We need the conductor that takes 125 A from the last turn of a foil winding to the front of a potted transformer. A fault puts 8.1 kA through it for 0.1 s.

Measure in mm from the core leg's axis at the coil's mid-height, forward and up. The foil's front face is at 101.5 and spans heights -106 to 106. Insulation and another winding go over the conductor, and the coil ends at -114. A clamp's flange lies below, its top at -199. The star-point bar crosses in front from 127 to 130, its underside at -171; stay 8 clear of it.

Resin ends at 144. Just beyond, from 147 to 167, a terminal strap will be brazed on, with its underside at -179. The conductor's centreline is 27 to the right of the axis. Any sharp edge would cut the winding's film. 900 a year.

The current must be gathered from a tall foil, led out under the coil and brought forward. One L of copper does it, laser cut from 3 sheet, folded once and tumbled so that no edge cuts the film.

It is 25 wide, so the section is 75 mm²: 125/75 = 1.7 A/mm². The fault gives 108 A/mm², which warms it by about 8 K in 0.1 s. At 3 thick it lifts the layers wound over it only slightly.

The upright leg covers the foil's full height of 212 and takes current from its whole width. It goes straight on down, so the outer layers can be wound past it.

The forward leg lies from -182 to -179. That passes 8 under the star-point bar and 17 above the clamp. It ends at 167, which leaves 20 of flat top for the terminal strap, clear of the resin.

The model, in build123d:

```python
"""Finish bar. Leads straight down out of the coil and forward, so that barriers, shield and primary are wound past it.

The origin is at the coil's mid-height, in the middle of the bar's width: 27 to the right of the leg's axis, seen from the front."""

from build123d import *

SHEET = 2
BEND_R = 2
CASE_H = 450
FOOT_H = 80
MID_Z = FOOT_H + CASE_H / 2
STACK = 150
WINDOW_H = 240
ANGLE_TOE = 50
LINER_T = 1
SPACER_T = 10
HEEL_X = STACK / 2 + LINER_T  # of a yoke clamp, from the core's middle
CORE_X = SHEET + SPACER_T + ANGLE_TOE + HEEL_X
PAD_T, END_MARGIN = 6, 8
TUBE_H = WINDOW_H - 2 * PAD_T
WINDING_H = TUBE_H - 2 * END_MARGIN
WEDGE_T = 2
FORMER_T = 2
SECONDARY_T = 19.5
BAR_W, BAR_T = 25, 3  # secondary bars
SECONDARY_AT = WEDGE_T + FORMER_T
INNER_BARRIER_AT = SECONDARY_AT + SECONDARY_T
FINISH_Z = 123
FINISH_X = 305  # the end of a finish bar, beyond the resin


def folded(points, t=SHEET, r=BEND_R):
    """The section of a sheet t thick, bent at radius r, whose middle runs through points."""
    with BuildSketch() as section:
        with BuildLine():
            FilletPolyline(*points, radius=r + t / 2)
        trace(line_width=t)
    return section.sketch


x, z = STACK / 2 + INNER_BARRIER_AT + 1.5 * BAR_T, FINISH_Z + BAR_T / 2 - MID_Z
with BuildPart() as bar:
    section = folded([(x, WINDING_H / 2), (x, z), (FINISH_X - CORE_X, z)], BAR_T, BAR_T)
    extrude(Plane.XZ * section, BAR_W / 2, both=True)

result = bar.part
```
